A small quadcopter needs a 5 inch propeller that lifts when it turns anticlockwise, seen from above.

- It sits on a 5 mm shaft and a flat motor cap 21 mm across, whose edge is rounded by 2 mm.
- An M5 nut, 8 mm across flats, clamps it; the thread leaves 6 mm between cap and nut.
- It lifts 2.1 N at 11,400 rpm for minutes, and 8.5 N near 23,000 rpm for 5 s, taking about 0.1 N m. Design for 24,000 rpm.
- It meets grass and hard landings, in dry weather.
- Users replace it often, so it must be cheap to repeat.
- 1,000 a year go into new aircraft.

Twisted blades that must repeat cheaply call for a mould. PA6 is tough in a knock and fills the thin edges, where polycarbonate would freeze in our mould.

Three blades reach a radius of 63.4 mm. Their sections have a round nose and thin from 2.4 mm near the root to 0.9 mm at the tip, with a 0.4 mm trailing edge. The mould parts along these edges. The roots thicken to about 3.3 mm where they meet the hub, because the pull is greatest there: about 15 MPa at 24,000 rpm, an estimate still to be tested. The blades clear the cap by about 0.6 mm.

The hub is 13.2 mm across and 6 mm high, with 1° of draft both upward and downward from the parting line. A hub that narrowed upward only would catch the lower half of the mould by up to 0.07 mm under the blades. A plain double cone would still catch, because the parting line isn't level: it climbs along each blade's root from about 1 mm to 4.4 mm, and drops to the hub's underside in front of the blade. So the wall below this line is set back by 0.05 to 0.2 mm and narrows downward. Its 5.02 mm bore centres it on the shaft. Three curved pockets from below leave walls of about 1.2 to 1.4 mm, so that the hub cools evenly, with a rib behind each blade.

The part in build123d (millimetres):

```python
"""Propeller CCW."""

import math
from build123d import *

CHAMFER = 0.2
HUB_D, HUB_H, HUB_BORE, HUB_DRAFT, HUB_CORE, BLADES, CAMBER = 13.2, 6, 5.02, 1, (4.5, 1.4, 66, 4.4), 3, 0.04
NOSE_LAND, TAIL_LAND = 0.3, 0.4  # the mould parts on these
HUB_PARTING = [(5.6, 0), (-4.8, 0), (-3.2, 4.6)]  # across, height: climbs inside the blade's root, and drops in front of its leading edge
BLADE = [  # radius, leading edge (across, height), trailing edge (across, height), thickness; the first rows flare into the hub
    (5.2, -3.2, 4.3, 3.7, 1.0, 3.9),
    (7, -2.6, 4.6, 3.4, 0.9, 3.2),
    (9, -2.5, 4.9, 3.7, 0.7, 2.8),
    (13, -2.9, 5.2, 4.7, 0.1, 2.4),
    (18, -3.5, 5.3, 6.1, -0.5, 2.1),
    (24, -4.2, 5.4, 7.5, -0.8, 1.9),
    (30, -4.7, 5.4, 8.2, -0.7, 1.7),
    (36, -5.0, 5.4, 8.2, -0.2, 1.5),
    (42, -5.2, 5.3, 7.8, 0.4, 1.4),
    (48, -5.3, 5.2, 7.3, 0.9, 1.3),
    (53.5, -5.3, 5.1, 6.7, 1.3, 1.2),
    (58, -5.2, 4.9, 6.1, 1.7, 1.1),
    (61.5, -4.7, 4.6, 5.2, 2.0, 1.0),
    (63.4, -3.2, 4.2, 3.0, 2.6, 0.9)]
ON_FLOOR = (Align.CENTER, Align.CENTER, Align.MIN)


def camber_line(row, steps=(0, 0.02, 0.07, 0.16, 0.3, 0.5, 0.75, 1)):
    """Points (across, height, thickness) from the round nose to the thin trailing edge of a clockwise blade."""
    _, y0, z0, y1, z1, thick = row
    swell = lambda t: 2.6 * math.sqrt(t) * (1 - t)
    return [(y0 + (y1 - y0) * t, z0 + (z1 - z0) * t + 4 * CAMBER * (y1 - y0) * t * (1 - t),
             NOSE_LAND + (TAIL_LAND - NOSE_LAND) * t + (thick - NOSE_LAND) * swell(t)) for t in steps]


def blade_section(row, hand):
    line = camber_line(row)
    upper, lower = ([(-hand * y, z + way * t / 2) for y, z, t in line] for way in (1, -1))
    with BuildSketch(Plane.YZ.offset(row[0])) as s:
        with BuildLine():
            Spline(*upper)
            Line(upper[-1], lower[-1])
            Spline(*lower[::-1])
            Line(lower[0], upper[0])
        make_face()
    return s.sketch


def blade(hand):
    """hand: 1 lifts when it turns anticlockwise, -1 clockwise."""
    sections = [blade_section(row, hand) for row in BLADE]
    with BuildPart() as p:
        loft(sections)
    return p.part


hand = 1

one = blade(hand)
lean = HUB_H * math.tan(math.radians(HUB_DRAFT))
core_r, core_w, core_arc, core_depth = HUB_CORE
with BuildPart() as relief:  # sets the hub's wall back below the parting line, where it narrows downward
    with BuildSketch(Plane.YZ):
        Polygon(*[(-hand * y, z) for y, z in HUB_PARTING], align=None)
    extrude(amount=HUB_D)
    Cone(HUB_D / 2 - 2 * lean, HUB_D / 2 - lean, HUB_H, align=ON_FLOOR, mode=Mode.SUBTRACT)
with BuildPart() as p:
    Cone(HUB_D / 2, HUB_D / 2 - lean, HUB_H, align=ON_FLOOR)
    fillet(p.edges().group_by(Axis.Z)[-1], 0.3)
    with PolarLocations(0, BLADES):
        add(relief.part, mode=Mode.SUBTRACT)  # before the blades, which it would cut
        add(one)
    Cylinder(HUB_BORE / 2, HUB_H, align=ON_FLOOR, mode=Mode.SUBTRACT)  # snug on the 5 mm seat
    Cone(HUB_BORE / 2 + CHAMFER, HUB_BORE / 2, 2 * CHAMFER, align=ON_FLOOR, mode=Mode.SUBTRACT)
    with BuildSketch():  # cored from below, with a rib behind each blade
        with BuildLine(mode=Mode.PRIVATE) as middle:
            CenterArc((0, 0), core_r, -core_arc / 2, core_arc)
        with PolarLocations(0, BLADES, 180 / BLADES):
            SlotArc(middle.wire(), core_w)
    extrude(amount=core_depth, taper=1, mode=Mode.SUBTRACT)

result = p.part
```
